In a mains transformer, this insulation separates a primary winding from the 17 V control winding wound over it, with up to about 420 V between them (373 V supply plus half of 93 V reflected, short spikes apart). It goes on over the primary, which is 20.3 mm in diameter and 14 mm wide with its margins filled level, between flanges 18.5 mm apart, and it must leave a centred channel 14 mm wide and 0.45 mm deep for the control winding. That winding's two 0.35 mm leads leave towards one flange, 3.6 and 6 mm to the same side of the centre line; the core's window is 22.7 mm across, and 100,000 transformers are made a year.

The job is to hold 420 V in very little depth and to keep the next winding in its place. I use polyester tape wound on the spindle, since it goes on in the same set-up as the wire.

Three turns make 0.15 mm. The stress is 420 V / 0.15 mm = 2.8 kV/mm, low for polyester film, and a pinhole in one turn is covered by the other two. The tape is 18.2 mm wide, so it lies flat between the flanges and still covers the primary's margins.

Two bands, 2.1 mm wide and 0.45 mm high, then form the sides of the channel. They hold the control winding back from the tape's edges. Away from the leads, the surface path to the primary is 2.1 + 0.15 + 2.1 = 4.35 mm.

Two 1.2 mm gaps in one band let the leads out. The tape beneath stays whole, so the leads cross the margin on full insulation.

The model, in CadQuery:

```python
"""Auxiliary tape."""

import cadquery as cq

DRAFT = 0.5
PLAY = 0.2
AXIS_H = 13
BOBBIN_TUBE = 12.6
BOBBIN_L = 21
FLANGE = 1.2
ROW_PINS = 6
WINDING_L, TAPE, TAPE_W = 14, 0.15, BOBBIN_L - 2 * (FLANGE + PLAY)
SLOT_W, SLOT_L, SLOT_H, SLOT_PITCH = 1.1, (BOBBIN_L - WINDING_L) / 2, 10.5, 2.4  # for the leads
LAYERS = (BOBBIN_TUBE / 2, 0.75, TAPE, 2.05, TAPE, 0.75, TAPE, 0.45, TAPE)
LAYER_R = [sum(LAYERS[: i + 1]) for i in range(len(LAYERS))]


def row(count, pitch, centre=0):
    return [centre + (n - (count - 1) / 2) * pitch for n in range(count)]


SLOT_Y = row(ROW_PINS, -SLOT_PITCH)  # one for each pin of the primary row
AUXILIARY_PINS = (4, 5)


def lead_slots(pins):
    """The ways of these pins' leads: across the margin, and down through the flange and the pin bar."""
    return (
        cq.Workplane("ZY")
        .workplane(offset=AXIS_H - SLOT_H)
        .pushPoints([(-(WINDING_L + SLOT_L) / 2, SLOT_Y[n]) for n in pins])
        .rect(SLOT_L, SLOT_W)
        .extrude(SLOT_H, taper=-DRAFT)
    )


def layer(n, width):
    """The room that the n-th layer fills on the bobbin."""
    return cq.Workplane("XY").circle(LAYER_R[n + 1]).circle(LAYER_R[n]).extrude(width / 2, both=True)


n = 5

result = (
    layer(n + 1, TAPE_W)
    .cut(layer(n + 1, WINDING_L))
    .cut(lead_slots(AUXILIARY_PINS))
    .union(layer(n, TAPE_W))
)
```
